A driverless warehouse carrier reads position codes on the floor through an opening in its steel base plate. This part closes the opening against dust and splashes. All sizes are from the opening's centre.

- The opening is a 195 mm circle, cut off straight 76 mm behind the centre.
- The part lies on the plate's upper face.
- A welded wall stands 92 mm behind the centre. Keep 6 mm in front of it free for its weld.
- A camera with its own ring light looks straight down, with its lens 62 mm above the plate. The ring light is 40 mm across and sits 12 mm higher than the lens's front.
- It carries no load, but a dropped screw must not go through.
- It must be possible to fit it from above after the frame is painted.
- 500 a year.

The camera needs a clear, flat pane, so I cut it from 3 mm clear cast acrylic sheet. Acrylic cuts cleanly on a laser and takes a knock from a dropped screw better than thin glass.

The outline follows the opening with a 10 mm lap: a radius of 107.5 mm, cut off straight at 86 mm. That lap is the bonding face, so the pane has no holes and no screw heads in the camera's view. The straight side ends exactly where the wall's weld room begins, 6 mm short of the wall. A full disc would reach 107.5 mm and run into the wall. Lying on top of the plate, the pane rests on steel all round and can't fall out.

The pane alone doesn't give the camera a clean picture. It throws back about 4% of the light at each face, and it lies square to the camera, so it mirrors the ring light into the lens. The lens is 59 mm above the pane and the light 71 mm, which puts the mirrored ring within 20 × 59 / (59 + 71) = 9 mm of the axis, where it can blot out part of a code. So I ask the camera's designer for two polarising films: a ring over the light, 40 mm outside and 22 mm inside, and a 22 mm disc over the lens, crossed to the first. Light mirrored by the pane keeps its polarisation and is stopped at the lens, while light scattered by the floor loses it and partly passes. Each film takes at least half of that light, so at most a quarter is left, and the camera needs at least four times the light or exposure. The pane is cast sheet, because extruded sheet can turn polarised light and let the glare through.

The part in build123d (millimetres):

```python
"""Floor window."""

from build123d import *

FLOOR_EYE = 195
BEAD_ROOM = 6  # kept free beside each seam, for a fillet of 4
CROSS_X = (92, 335)
SHEET_T = 3  # cast acrylic: extruded sheet can turn the camera's polarised light
WINDOW_LAP = 10


def floor_eye(lap=0):
    """The camera's opening, or with lap its window; both end short of the weld of the wall behind, which is at +x."""
    with BuildSketch(mode=Mode.PRIVATE) as eye:
        Circle(FLOOR_EYE / 2 + lap)
        with Locations((CROSS_X[0] - BEAD_ROOM - WINDOW_LAP + lap, 0)):
            Rectangle(FLOOR_EYE, FLOOR_EYE, align=(Align.MIN, Align.CENTER), mode=Mode.SUBTRACT)
    return eye.sketch


with BuildPart() as window:
    with BuildSketch():
        add(floor_eye(WINDOW_LAP))
    extrude(amount=SHEET_T)

result = window.part
```
